This piece lies level in the flooded hull of a pool robot, above the brush, where it keeps the pump from drawing water through the nose and steadies the top of a 2.6 kg sealed unit. Measured from the pump's axis, 3.9 mm screws hold it on one plane to the chassis, 90 mm ahead and 70 mm to each side, and to the unit, 18 mm behind and 86 mm to each side; the unit's duct and plugs rise through it in a field 94 mm wide, from 47 mm ahead to 33 mm behind, and two shell tabs, 22.5 × 2.4 mm at this level, pass it 109 mm ahead and 120 mm to each side. The chassis' upright front lip ends under it, 108 mm ahead. The shell's nose is 141 mm ahead, side plates stand 139 mm to each side and a basket 47 mm behind; air must be able to rise through it, shaking in transit puts 43 N on the rear screws together, and 20,000 are needed a year.

The job is to close a large, odd-shaped gap, so I use a flat 3 mm sheet that follows the inside of the shell. At 20,000 a year it is moulded, in ABS, since no sun reaches it.

A 104 × 87 mm opening clears duct and plugs, and slots clear the tabs. Two 8 mm and four 3 mm holes let the air rise; they are small enough to pass little of the pump's flow.

A bare sheet would flap between front and rear screws. A rim 25 mm high runs all round, a 12 mm collar edges the opening, and ribs join the two. The 43 N acts 108 mm behind the chassis screws, which makes 4.6 N m. Taken by the two side rims alone, about 2.5 mm thick on average, that is some 9 MPa, well within ABS.

Rim and collar taper by 1 degree a side, so the piece leaves a plain two-part mould.

The part in FreeCAD (millimetres):

```python
"""Housing frame. Closes the nose above the brush against the pump's draw, and holds the sealed unit down.

The pump's axis is at x = 0, y = -14; ahead is -y, and z is the height above the pool's floor."""

import math
import FreeCAD as App
import Part
from FreeCAD import Vector

SIDES = (1, -1)
Z = Vector(0, 0, 1)
WALL = 3
DRAFT = 1
COVE = WALL / 2
CLEAR = 4.3
NOSE = [(80, -161.5), (113, -159.6), (130, -156.3), (150, -149), (183, -131), (199, -119.3), (226, -95.6), (248, -75)]
FLANK = [(80, 149.9, 149.9), (136, 149, 149), (152, 148.3, 148.3), (160, 147.8, 145), (168, 147.1, 140), (184, 145.3, 137.6), (208, 141.7, 135.5), (226, 138.8, 133), (248, 134, 129)]
CORNER_R, STERN = 27, 180
TAB_X = 120
TAB_W = 22
TAB_Y = -122
TUB_WALL = 3
TUB_TOP = 122
FRAME_X, FRAME_REAR, FRAME_RIM, FRAME_SCREWS = 138.8, 30, 150, [(70, -104), (86, 4)]
FRAME_VENT, FRAME_VENT_D = (100, -105), 8  # behind the chassis' lip, where air gathers as the robot is lowered by its handle


def tan(degrees):
    return math.tan(math.radians(degrees))


def lookup(rows, t):
    """The columns of a table at t, on curves that never overshoot its rows."""
    rates = [[(v - u) / (b[0] - a[0]) for u, v in zip(a[1:], b[1:])] for a, b in zip(rows, rows[1:])]
    slopes = [rates[0], *([2 * p * q / (p + q) if p * q > 0 else 0 for p, q in zip(a, b)] for a, b in zip(rates, rates[1:])), rates[-1]]
    k = sum(t > row[0] for row in rows[1:-1])
    h = rows[k + 1][0] - rows[k][0]
    f = (t - rows[k][0]) / h
    return [(1 + 2 * f) * (1 - f) ** 2 * a + f * (1 - f) ** 2 * h * p + f * f * (3 - 2 * f) * b + f * f * (f - 1) * h * q
            for a, b, p, q in zip(rows[k][1:], rows[k + 1][1:], slopes[k], slopes[k + 1])]


def outline(corners, z, grow=0):
    """A closed wire at height z through corners (u, v) or (u, v, radius), offset outward by grow."""
    spots = [Vector(c[0], c[1], z) for c in corners]
    hand = math.copysign(1, sum(a.cross(b).z for a, b in zip(spots, spots[1:] + spots[:1])))
    bends = []
    for k, corner in enumerate(corners):
        a, b = (spots[k] - spots[k - 1]).normalize(), (spots[(k + 1) % len(spots)] - spots[k]).normalize()
        spot = spots[k] + (a + b).cross(Z) * (hand * grow / (1 + a.dot(b)))
        if len(corner) < 3 or not corner[2]:
            bends.append([spot])
            continue
        turn = math.atan2(a.cross(b).z, a.dot(b))
        r = max(corner[2] + grow * hand * math.copysign(1, turn), 0.2)
        run = r * math.tan(abs(turn) / 2)
        bends.append([spot - a * run, spot + (b - a).normalize() * (r / math.cos(turn / 2) - r), spot + b * run])
    edges = []
    for bend, after in zip(bends, bends[1:] + bends[:1]):
        if len(bend) == 3:
            edges.append(Part.Arc(*bend).toShape())
        if (bend[-1] - after[0]).Length > 1e-6:
            edges.append(Part.LineSegment(bend[-1], after[0]).toShape())
    return Part.Wire(edges)


def rect(u0, u1, v0, v1, r=0):
    return [(u0, v0, r), (u1, v0, r), (u1, v1, r), (u0, v1, r)]


def patch(u, v, wide, high, r=0):
    return rect(u - wide / 2, u + wide / 2, v - high / 2, v + high / 2, r)


def prism(corners, start, end, draft, grow=0):
    """The outline drawn from height start to end, narrowing by draft; its flat sides are true planes."""
    first = outline(corners, start, grow)
    last = outline(corners, end, grow - (end - start) * tan(draft))
    faces = []
    for face in Part.makeLoft([first, last], True, True).Faces:
        if isinstance(face.Surface, Part.BSplineSurface):
            points = [v.Point for v in face.OuterWire.OrderedVertexes]
            face = Part.Face(Part.makePolygon(points + points[:1]))
        faces.append(face)
    return Part.Solid(Part.Shell(faces))


def roots(part, x, y0, y1):
    """The edges on the plate's upper face with their middles within x of the centre and between y0 and y1."""
    middles = [(edge, edge.CenterOfMass) for edge in part.Edges]
    return [edge for edge, at in middles if abs(at.z - top) < 0.01 and abs(at.x) < x and y0 < at.y < y1]


def hull(depth):
    """Nose and flanks."""
    levels = []
    for z in range(NOSE[0][0], NOSE[-1][0] + 1, 8):
        lean = (lookup(NOSE, z + 1)[0] - lookup(NOSE, z - 1)[0]) / 2
        front, (wide, stern) = lookup(NOSE, z)[0] + depth * math.hypot(1, lean), lookup(FLANK, z)
        r = CORNER_R - depth
        levels.append(outline([(stern - depth, STERN), (wide - depth, front, r), (depth - wide, front, r), (depth - stern, STERN)], z))
    return Part.makeLoft(levels, True, False, False, 8)


def frame_opening(grow=0):
    return patch(0, -23.5, 104 + 2 * grow, 87 + 2 * grow, 8 + grow)


top, rim = TUB_TOP + TUB_WALL, rect(-132, 132, -114, FRAME_REAR - 0.2, 6)

frame = Part.makeBox(300, 220, TUB_WALL, Vector(-150, -180, TUB_TOP))
frame = frame.fuse(prism(rim, top, FRAME_RIM, DRAFT)).removeSplitter()
frame = frame.makeFillet(COVE, roots(frame, 140, -120, 35))

cavity = prism(rim, top, FRAME_RIM, -DRAFT, grow=-TUB_WALL)
cavity = cavity.makeFillet(COVE, [edge for edge in cavity.Edges if edge.CenterOfMass.z < top + 1])
frame = frame.cut(cavity).removeSplitter()

frame = frame.fuse(prism(frame_opening(WALL), top, top + 12, DRAFT)).removeSplitter()
frame = frame.makeFillet(COVE, roots(frame, 60, -80, 25))

bounds = prism(rect(-FRAME_X, FRAME_X, -170, FRAME_REAR), TUB_TOP, FRAME_RIM + 1, DRAFT)
frame = frame.common(bounds.common(hull(WALL + 0.1))).removeSplitter()

ribs, holes = [], []
for s in SIDES:
    ribs += [prism(rect(s * 53, s * 130.5, y - 1.1, y + 1.1), top, top + 12, DRAFT) for y in (-58, -12)]
    ribs.append(prism(patch(s * 28, -90, 2.2, 45), top, top + 12, DRAFT))
    holes.append(prism(patch(s * TAB_X, TAB_Y - 1.2, TAB_W + 1.4, 2.9), TUB_TOP, top, -12))  # for the shell's tab
    holes += [Part.makeCylinder(CLEAR / 2, TUB_WALL, Vector(s * x, y, TUB_TOP)) for x, y in FRAME_SCREWS]
    holes.append(Part.makeCone(FRAME_VENT_D / 2, FRAME_VENT_D / 2 + TUB_WALL * tan(DRAFT), TUB_WALL, Vector(s * FRAME_VENT[0], FRAME_VENT[1], TUB_TOP)))
holes.append(prism(frame_opening(), TUB_TOP, top + 12, -DRAFT))
holes += [Part.makeCylinder(1.5, TUB_WALL, Vector(x, -140, TUB_TOP)) for x in (-90, -30, 30, 90)]  # air vents

frame = frame.fuse(ribs).removeSplitter()
result = frame.cut(holes).removeSplitter()
Part.show(result)
```
